This cover closes the electronics tray of a small quadcopter and carries a second circuit board and a loudspeaker tower. Heights are from the floor, positions from the centre, x forward, in mm.

- Tray: 44.2 square, walls 1.2, rim at z 48, with a rear notch 4 wide and a front one 2.4 wide for a lead, both down to z 45.4.
- A board in the tray has its top at z 46.4. Screws of 1.4 on a 34 square pass through it into the tray.
- The second board stands on dampers at z 54, on a 20 square, with 1.7 screws. Leads rise to it from the tray. Its underside is at z 55.4. A notch in its edge, 207° anticlockwise from the front, takes a key that lets it on one way only; the notch is 2.4 wide and reaches in to 15.6 from the centre.
- The tower stands at z 51: 42 outside, 39.4 inside, with a rib 0.9 deep on its left. Two 1.7 screws enter it from below at (0, ±14.4).
- Two round lamps, 4.2 across, lie along x at z 51, front and rear. Their 5.8 × 1.1 flanges start 18.3 out. Half-round notches in the tower's foot fit over the lamps and keep them down.
- A knock of 30 N hits the tower 39 above its foot.
- 20,000 a year.

The tower's knock sets the strength. It makes 30 × 39 = 1,170 N mm, which over the 21 mm from the screw line to the tower's edge puts 56 N on two screws. Their heads bear on a 1.2 mm deck of PC-ABS, a tough resin that suits knocks.

The cover is moulded by straight pull, 44.6 mm square with a low skirt. Four hollow bosses reach down to the board in the tray, so one set of screws clamps both board and cover. Small tabs centre it inside the tray, and a key drops into the rear notch so it fits one way only.

On top, posts of 3.8 mm carry the dampers. Arcs of a collar centre the tower. A gap on the left takes the tower's rib, and a short arc on the right blocks a reversed one.

An 18 mm opening passes the leads. Half-round beds with slots for the flanges hold the lamps.

CAD program (FreeCAD, mm):

```python
"""Body cover."""

import math
import FreeCAD as App
import Part
from FreeCAD import Vector

ARM_ANGLES = (45, 135, 225, 315)  # front left, rear left, rear right, front right
WALL, INNER_R = 1.2, 0.4
RIB_DRAFT = 0.6
SMALL_CLEAR = 1.7
SCREW_PILOT = 1.35
SCREW_CLEAR = 2
FRAME_TOP = 48
TRAY_W = 44.2
TRAY_CORNER = 2.5
COVER_SCREW_PITCH = 34
KEY_NOTCH_W = 4
COVER_W, COVER_Z, COVER_TOP = 44.6, 48.1, 51
COVER_BOSS_D, COVER_RECESS_D = 4.8, 2.9
COVER_STEP = (0.7, 0.3)  # round the edge of its top: wide, deep
STACK_PITCH, STACK_POST_D, STACK_POST_TOP = 20, 3.8, 54  # 20 x 20 flight stack pattern
COVER_OPENING_D, COVER_PAD_L = 18, 12
COVER_TAB_AT, COVER_TAB_Z, COVER_KEY_Z = 8, 47.2, 46.6
BOARD_KEY_R, BOARD_KEY_ANGLE, BOARD_KEY = 17.6, 207, (2.8, 1.2)  # lets the main board on one way only
LAMP_D, LAMP_FROM, LAMP_TIP = 4.2, 14.8, 23
LAMP_FLANGE_X, LAMP_FLANGE_D, LAMP_FLANGE_T = 18.3, 5.8, 1.1
TOWER_Z, TOWER_D, TOWER_T = COVER_TOP, 42, 1.3
SHOULDER_Z, SHOULDER_D = 90.2, 37.8
CUP_POST_Y = 14.4
BOARD_T = 1
ESC_Z = 45.4
MAIN_Z = 55.4
ORIGIN, UP = Vector(0, 0, 0), Vector(0, 0, 1)


def lean(height, draft):
    return abs(height) * math.tan(math.radians(draft))


def grid(pitch):
    """The corners of a centred square."""
    return [(x, y) for x in (-pitch / 2, pitch / 2) for y in (-pitch / 2, pitch / 2)]


def polar(shape, count):
    """Copies of a shape, spread evenly round the z axis."""
    return [shape.rotated(ORIGIN, UP, i * 360 / count) for i in range(count)]


def pin(d, z0, z1, at, draft=RIB_DRAFT):
    """A boss or cored hole, d across at z0 and narrowing toward z1."""
    wide, narrow = d / 2, d / 2 - lean(z1 - z0, draft)
    return Part.makeCone(wide, narrow, abs(z1 - z0), Vector(at[0], at[1], z0), Vector(0, 0, 1 if z1 > z0 else -1))


def rod(d, z0, z1, at=(0, 0)):
    return Part.makeCylinder(d / 2, z1 - z0, Vector(at[0], at[1], z0))


def rectangle(length, width, z, corner=0):
    """A centred rectangular wire at height z, with round corners if asked."""
    x, y = length / 2 - corner, width / 2 - corner
    corners = ((x, y), (-x, y), (-x, -y), (x, -y))
    if not corner:
        points = [Vector(px, py, z) for px, py in corners]
        return Part.makePolygon(points + points[:1])
    arcs = [Part.makeCircle(corner, Vector(px, py, z), UP, 90 * i, 90 * i + 90) for i, (px, py) in enumerate(corners)]
    edges = []
    for arc, following in zip(arcs, arcs[1:] + arcs[:1]):
        edges += [arc, Part.makeLine(arc.Vertexes[-1].Point, following.Vertexes[0].Point)]
    return Part.Wire(edges)


def block(size, z0, z1, at=(0, 0), draft=RIB_DRAFT, corner=0, turn=0):
    """A drafted block, of that size at z0 and narrowing toward z1."""
    wires = []
    for z, less in ((z0, 0), (z1, lean(z1 - z0, draft))):
        wires.append(rectangle(size[0] - 2 * less, size[1] - 2 * less, z, corner - less if corner else 0))
    part = Part.makeLoft(wires, True, True)
    part.Placement = App.Placement(Vector(at[0], at[1], 0), App.Rotation(UP, turn))
    return part


def round_at(part, z, radius):
    """Fillet the edges that lie at height z."""
    return part.makeFillet(radius, [e for e in part.Edges if abs(e.CenterOfMass.z - z) < 0.01])


def pocket(size, mouth, floor, corner):
    """A drafted pocket, rounded at its floor."""
    return round_at(block(size, mouth, floor, corner=corner), floor, INNER_R)


def outline(points):
    """A face on the XZ plane."""
    corners = [Vector(x, 0, z) for x, z in points]
    return Part.Face(Part.makePolygon(corners + corners[:1]))


def turned(x, y, angle):
    a = math.radians(angle)
    return x * math.cos(a) - y * math.sin(a), x * math.sin(a) + y * math.cos(a)


def tower_bore(z):
    """The radius inside the speaker housing at that height."""
    return (TOWER_D + (SHOULDER_D - TOWER_D) * (z - TOWER_Z) / (SHOULDER_Z - TOWER_Z)) / 2 - TOWER_T


def lamp_bed():
    """The room of the front lampshade."""
    start = LAMP_FROM - 0.2
    return Part.makeCylinder((LAMP_D + 0.15) / 2, LAMP_TIP - start, Vector(start, 0, COVER_TOP), Vector(1, 0, 0))


def make_body_cover():
    deck, board = COVER_TOP - WALL, ESC_Z + BOARD_T
    step, depth = COVER_STEP
    cover = block((COVER_W,) * 2, COVER_Z, COVER_TOP - depth, corner=TRAY_CORNER)
    cover = round_at(cover, COVER_TOP - depth, 0.3)
    cover = cover.fuse(block((COVER_W - 2 * step,) * 2, COVER_TOP - depth, COVER_TOP, draft=10, corner=TRAY_CORNER - step))
    cover = cover.cut(pocket((COVER_W - 2 * WALL,) * 2, COVER_Z, deck, TRAY_CORNER - WALL))

    screws = grid(COVER_SCREW_PITCH)
    cover = cover.fuse([pin(COVER_BOSS_D, deck, board, at, 5) for at in screws])
    cover = cover.cut([pin(COVER_RECESS_D + 0.05, COVER_TOP, board + WALL, at) for at in screws])
    cover = cover.cut([rod(SMALL_CLEAR, board, deck, at) for at in screws])

    # tabs that centre it in the tray
    tip = TRAY_W / 2 - WALL - 0.1
    tab = outline([(tip - 1, deck), (tip - 0.9, COVER_TAB_Z), (tip - 0.3, COVER_TAB_Z), (tip, COVER_TAB_Z + 0.4), (tip, COVER_Z), (tip + 0.6, COVER_Z), (tip + 0.6, deck)])
    tab = tab.extrude(Vector(0, 0.9, 0))
    added = []
    for y in (COVER_TAB_AT, -COVER_TAB_AT):
        added += polar(tab.translated(Vector(0, y - 0.45, 0)), 4)
    cover = cover.fuse(added)

    # pads by which the middle of each side stands on the tray's rim
    pad_w = WALL - 0.2
    pad = Part.makeBox(pad_w, COVER_PAD_L, COVER_Z - FRAME_TOP, Vector((COVER_W - WALL - pad_w) / 2, -COVER_PAD_L / 2, FRAME_TOP))
    cover = cover.fuse(polar(pad, 4))

    # a key for the tray's rear notch
    cover = cover.fuse(block((WALL - 0.2, KEY_NOTCH_W - 0.6), FRAME_TOP, COVER_KEY_Z, ((WALL - COVER_W) / 2, 0), 2))

    # collar for the housing, whose short arc stops a reversed one; key and posts for the main board
    collar = tower_bore(TOWER_Z) - 0.1
    section = outline([(collar, COVER_TOP), (collar - 0.35, COVER_TOP + 1.6), (collar - 1, COVER_TOP + 1.6), (collar - 1.1, COVER_TOP)])
    added = []
    for middle, span in (*((a, 40) for a in ARM_ANGLES), (270, 12)):
        added.append(section.revolve(ORIGIN, UP, span).rotated(ORIGIN, UP, middle - span / 2))
    added.append(block(BOARD_KEY, COVER_TOP, MAIN_Z + BOARD_T, turned(BOARD_KEY_R, 0, BOARD_KEY_ANGLE), turn=BOARD_KEY_ANGLE))
    posts = grid(STACK_PITCH)
    added += [pin(STACK_POST_D, COVER_TOP, STACK_POST_TOP, at) for at in posts]
    cover = cover.fuse(added)
    cover = cover.cut([pin(SCREW_PILOT + 0.05, STACK_POST_TOP, deck, at) for at in posts])

    openings = [rod(SCREW_CLEAR, deck, COVER_TOP, (0, y)) for y in (-CUP_POST_Y, CUP_POST_Y)]
    slot_l, slot_w = LAMP_FLANGE_T + 0.2, LAMP_FLANGE_D + 0.3
    slot = Part.makeBox(slot_l, slot_w, WALL, Vector(LAMP_FLANGE_X + LAMP_FLANGE_T / 2 - slot_l / 2, -slot_w / 2, deck))
    openings += polar(slot, 2)
    openings.append(rod(COVER_OPENING_D, deck, COVER_TOP))
    cover = cover.cut(openings)
    cover = cover.cut(polar(lamp_bed(), 2))
    return cover.removeSplitter()


result = make_body_cover()
Part.show(result)
```
